This bracket holds a 3 m mast upright in front of a horizontal cross beam on a jetting robot. Datum: mast centreline, level with the beam's middle; x runs along the beam, y from the mast to the beam, z up.

The mast's back face, at y 40, and the beam's front face, at y 90, are parallel, 50 mm apart. The mast is 90 mm wide and the beam 90 mm tall; 5 mm V edges leave each face 80 mm across. The mast has M8 threads at x ±35, z ±80 and ±115, and 8 mm dowels at (35, -97.5) and (-35, 97.5). The beam has M8 threads at x ±92 and ±118, z ±35, and dowels at (-105, -35) and (105, 35).

Jet recoil of 600 N along x, 2.23 m above the datum, brings 1.34 kN m in the plane of the faces. Any mast must fit any bracket and stand square without adjustment. It gets wet and gritty. Quantity: 40 a year.

Two parallel faces 50 mm apart, with screws reached from the front and the back, suggest a hat section: the crown on the mast, the feet on the beam. I cut it from 6 mm S235 and fold four bends of 8 mm inside radius, which needs no welding and no weld distortion.

The two legs stand 110 mm apart, so 1.34 kN m becomes 12 kN up one leg and down the other. At 270 mm tall, each leg sees about 7.5 MPa of shear. The feet reach 135 mm out and taper toward their ends, where the screws sit close to the middle.

Sixteen 9 mm holes take the screws. For squareness, each dowel pair gets one round 8.02 mm hole and one 8.05 x 9 mm slot that points at it. The slot absorbs spacing error but still fixes the angle. All holes and slots are milled after folding, in one clamping, because the bends would shift them and pull those in the crown oval. The part is tumbled to break its edges, then zinc-plated. Plugs keep the zinc out of the dowel holes and slots: 8 µm of it would close 8.02 mm to 8.004 mm, and an m6 dowel measures at least 8.006 mm. Their bare walls are greased at assembly.

The model, in CadQuery:

```python
"""Mast bracket."""

import math

import cadquery as cq

CLEAR = {3: 3.4, 4: 4.5, 5: 5.5, 6: 6.6, 8: 9, 10: 11, 12: 13.5}
BEAM_W, BEAM_D = 90, 80
RAIL_U = 35
BEAM_Y = 130
HAT_T, HAT_R, HAT_H, HAT_LEG, HAT_FOOT = 6, 8, 270, 55, 135
HAT_ROWS, HAT_COLUMNS = (-115, -80, 80, 115), (-118, -92, 92, 118)
DOWEL_D = 8
DOWEL_FIT = 0.02
DOWEL_SLOT_W, DOWEL_SLOT_L = 8.05, 9  # in the bracket, the second dowel of each pair stands in a slot that points at the first

BEAM_FRONT = BEAM_Y - BEAM_D / 2
HAT_BEAM_SEATS = [(x, z) for x in HAT_COLUMNS for z in (-RAIL_U, RAIL_U)]
HAT_MAST_SEATS = [(x, z) for z in HAT_ROWS for x in (-RAIL_U, RAIL_U)]
BEAM_DOWELS = [(s * sum(HAT_COLUMNS[2:]) / 2, s * RAIL_U) for s in (-1, 1)]
MAST_DOWELS = [(-s * RAIL_U, s * sum(HAT_ROWS[2:]) / 2) for s in (-1, 1)]


def all_round(quarter):
    half = quarter + [(-u, v) for u, v in quarter[::-1]]
    return half + [(-u, -v) for u, v in half]


crown, foot = BEAM_D / 2, BEAM_FRONT
leg_in, leg_out = HAT_LEG - HAT_T / 2, HAT_LEG + HAT_T / 2
shoulder = HAT_LEG + HAT_T / 2 + HAT_R + 20

# the bent sheet
section = [
    (-HAT_FOOT, foot - HAT_T),
    (-leg_out, foot - HAT_T),
    (-leg_out, crown),
    (leg_out, crown),
    (leg_out, foot - HAT_T),
    (HAT_FOOT, foot - HAT_T),
    (HAT_FOOT, foot),
    (leg_in, foot),
    (leg_in, crown + HAT_T),
    (-leg_in, crown + HAT_T),
    (-leg_in, foot),
    (-HAT_FOOT, foot),
]
inside_bends = cq.selectors.BoxSelector((-leg_out - 1, crown + 1, -1), (leg_out + 1, foot - 1, 1))
outside_bends = cq.selectors.BoxSelector((-leg_out - 1, crown - 1, -1), (leg_out + 1, foot + 1, 1))
sheet = (
    cq.Workplane("XY")
    .polyline(section)
    .close()
    .extrude(HAT_H / 2, both=True)
    .edges("|Z")
    .edges(inside_bends)
    .fillet(HAT_R)
    .edges("|Z and (<Y or >Y)")
    .edges(outside_bends)
    .fillet(HAT_R + HAT_T)
)

# its outline, and the holes for screws and dowels
hat = (
    cq.Workplane("XZ")
    .polyline(all_round([(HAT_FOOT, BEAM_W / 2 + 8), (shoulder, HAT_H / 2)]))
    .close()
    .extrude(-2 * BEAM_FRONT)
    .edges("|Y")
    .fillet(10)
    .intersect(sheet)
    .pushPoints(HAT_BEAM_SEATS + HAT_MAST_SEATS)
    .hole(CLEAR[8])
    .pushPoints([BEAM_DOWELS[0], MAST_DOWELS[0]])
    .hole(DOWEL_D + DOWEL_FIT)
)
for first, second in (BEAM_DOWELS, MAST_DOWELS):
    angle = math.degrees(math.atan2(second[1] - first[1], second[0] - first[0]))
    slot = (
        cq.Workplane("XZ")
        .pushPoints([second])
        .slot2D(DOWEL_SLOT_L, DOWEL_SLOT_W, angle)
        .extrude(-2 * BEAM_FRONT)
    )
    hat = hat.cut(slot)

result = hat
```
